- Holds an air cylinder that opens and closes one jaw of a robot gripper. Datum: the cylinder's axis.
- Cylinder: 78 mm square, 63 mm bore, supply 0.6 MPa. Its front face has four M8 threads on a 56.5 mm square. A 20 mm rod comes out of the middle.
- On one of the gripper's two jaws, a 42 mm collar on the rod stops against the front of this part as the jaw closes, and is held there with 1.68 kN.
- The gripper's main plate lies flat above, its underside 65 mm over the axis. It is 19 mm thick and can be drilled for M8 x 35 countersunk screws from the top.
- Beams run 100 mm to either side of the axis.
- Packs pass below, so nothing may hang lower than 60 mm under the axis.
- Worst force: 1.87 kN along the rod, if a jaw jams while opening.
- The part is lifted in every cycle. 80 a year.

The force acts 65 mm below the plate that holds the mount, so the joint at the top edge decides the design: 1.87 kN x 65 mm = 122 N m.

The mount is an upright plate of 6061-T6, 15.9 mm thick, with M8 threads in its top edge. They sit 7.9 mm from the face about which it tips, so together they must pull 15.3 kN. Five screws share this at 3.1 kN each. The threads are 19 mm deep, and the screws engage 16 mm, two diameters, which suits aluminium.

A width of 180 mm spreads the five screws at 30 mm and leaves 10 mm to each beam. The plate ends 51 mm below the axis, just past the cylinder's body.

A 24 mm hole clears the rod and leaves the collar a seat 9 mm wide, and four 9 mm holes take the cylinder's screws. The laser cuts the shape, with 1 mm to spare at the top edge. That edge seats the mount, and a laser leaves it rough and a little out of square, so it is milled to size, then drilled and tapped.

The part in CadQuery (millimetres):

```python
"""Cylinder mount, drawn lying flat: the cylinder's axis is z, its front face is on z = 0, and y points up to the main plate."""

import cadquery as cq

T16 = 15.88
PITCH = {3: 0.5, 4: 0.7, 5: 0.8, 6: 1, 8: 1.25, 10: 1.5, 12: 1.75, 16: 2, 20: 2.5}
CLEAR = {3: 3.4, 4: 4.5, 5: 5.5, 6: 6.6, 8: 9, 10: 11, 16: 17.5}  # ISO 273
BEAM_TOP = 756
CYLINDER_Z = 691
PISTON_ROD = 20
CYLINDER_BOLTS = 56.5
MOUNT_W, MOUNT_Z = 180, 640
MOUNT_SCREW_Y = (-60, -30, 0, 30, 60)


def blind_tap(m, depth):
    """A tapped hole down -y from the origin, with a drilled end and its point."""
    d = round(m - PITCH[m], 1)
    drilled = depth + 3 * PITCH[m]
    return (
        cq.Workplane("XY")
        .polyline([
            (0, 0),
            (m / 2, 0),
            (m / 2, -depth),
            (d / 2, -depth),
            (d / 2, -drilled),
            (0, -drilled - 0.3 * d),
        ])
        .close()
        .revolve(360, (0, 0, 0), (0, 1, 0))
    )


def make_cylinder_mount():
    top = BEAM_TOP - CYLINDER_Z
    bottom = MOUNT_Z - CYLINDER_Z
    mount = (
        cq.Workplane("XY")
        .moveTo(0, (top + bottom) / 2)
        .rect(MOUNT_W, top - bottom)
        .moveTo(0, 0)
        .circle((PISTON_ROD + 4) / 2)
        .rarray(CYLINDER_BOLTS, CYLINDER_BOLTS, 2, 2)
        .circle(CLEAR[8] / 2)
        .extrude(T16)
    )
    tap = blind_tap(8, 19)
    for y in MOUNT_SCREW_Y:
        mount = mount.cut(tap.translate((y, top, T16 / 2)))
    return mount


result = make_cylinder_mount()
```
